- Turning plate that carries eight lift-off vial segments in an autosampler. A small stepper turns it, so it should be light.
- Datum: the tray's axis and the face on which the segments rest.
- Each segment covers 45° and has three tapered pegs, 3.8 mm thick at the datum face and 8 mm long: one at 60 mm radius on its centreline, two at 122 mm radius, 19.5° either side. The segments are plastic mouldings, so peg spacing varies a little. The first centreline is at 2.5°.
- Spindle: 30 mm flange 3 mm below the datum, with a 7.9 mm spigot 2.5 mm high and M3 threads at 10 mm radius, at 90°, 200° and 330°.
- It turns in a well 252 mm across. A fixed collar ends 5 mm below the datum.
- After the segments are off, the user lifts it out by hand to clean the well.
- Worst load: 34 N down, 105 mm from the axis.
- Solvent drips on it. 400 a year.

Everything this part does lies in one plane, so it is a flat 3 mm disc, laser-cut in one go with all its holes. Aluminium keeps it near 0.4 kg (487 cm² x 0.3 cm x 2.7 g); steel would give the stepper three times that to turn. It is anodised against wear and drips.

The load bends it at the flange's edge, 90 mm inward. Even if only a strip as wide as the flange carried it, the stress would be 34 x 90 x 6 / (30 x 3²) = 68 MPa, well under the alloy's yield.

The inner peg sits in a round 4.2 mm hole, with 0.2 mm of play a side, and fixes the segment's radius. The outer two sit in 4.3 mm slots that run out through the edge. They fix only the angle, so a moulding that has shrunk a little more still drops in.

At 249 mm across, the disc clears the well by 1.5 mm or more. Four 22 mm holes take the fingers that lift it. The laser leaves sharp edges on these holes and the rim, and they can cut the user's hand, so all edges are brushed to a 0.3 mm break on both faces before the disc is anodised. The short upright corners where the slots run out are brushed too, but drawn square.

The part in FreeCAD (millimetres):

```python
"""Carrier. Z is the tray's axis; the segments rest on the top face, at z = 115."""

import FreeCAD as App
import Part
from FreeCAD import Vector
from math import cos, radians, sin

CARRIER = 115
SEGMENTS = 8
SEGMENT_FIRST = 2.5
PEGS = [(60, 0), (122, -19.5), (122, 19.5)]
EDGE_BREAK = 0.3  # on both faces, for the hands that lift the disc
UP = Vector(0, 0, 1)


def polar(r, angle, z=0):
    return Vector(r * cos(radians(angle)), r * sin(radians(angle)), z)


def around(count, first):
    """Angles of count places spread evenly over the circle."""
    return [first + i * 360 / count for i in range(count)]


CARRIER_SCREWS = [polar(10, a, CARRIER) for a in (90, 200, 330)]  # thumb screws; the carrier goes back one way only


def drill(places, d, depth=8):
    return [Part.makeCylinder(d / 2, depth, p, -UP) for p in places]


def slot(length, width, depth=8):
    """Slot along x, centred on the origin, going down from z = 0."""
    x, y = (length - width) / 2, width / 2
    outline = Part.Wire([
        Part.LineSegment(Vector(-x, -y, 0), Vector(x, -y, 0)).toShape(),
        Part.Arc(Vector(x, -y, 0), Vector(x + y, 0, 0), Vector(x, y, 0)).toShape(),
        Part.LineSegment(Vector(x, y, 0), Vector(-x, y, 0)).toShape(),
        Part.Arc(Vector(-x, y, 0), Vector(-x - y, 0, 0), Vector(-x, -y, 0)).toShape(),
    ])
    return Part.Face(outline).extrude(UP * -depth)


# the seam of the rim lies in a slot, so it is cut away
carrier = Part.makeCylinder(PEGS[1][0] + 2.5, 3, Vector(0, 0, CARRIER - 3))
carrier = carrier.rotated(Vector(0, 0, 0), UP, SEGMENT_FIRST + PEGS[2][1])

cuts = drill([polar(PEGS[0][0], a, CARRIER) for a in around(SEGMENTS, SEGMENT_FIRST)], 4.2)
for r, angle in PEGS[1:]:
    peg_slot = slot(10, 4.3).translated(Vector(r + 2, 0, CARRIER))
    cuts += [peg_slot.rotated(Vector(0, 0, 0), UP, a) for a in around(SEGMENTS, SEGMENT_FIRST + angle)]
cuts += drill([polar(90, a, CARRIER) for a in around(SEGMENTS // 2, SEGMENT_FIRST + 180 / SEGMENTS)], 22)  # for the fingers
cuts += drill([Vector(0, 0, CARRIER)], 8.1)
cuts += drill(CARRIER_SCREWS, 3.4)

carrier = carrier.cut(cuts).removeSplitter()

# the upright corners at the slots' mouths are brushed too, but drawn square
face_edges = [e for e in carrier.Edges if e.BoundBox.ZLength < 1]
result = carrier.makeChamfer(EDGE_BREAK, face_edges)
Part.show(result)
```
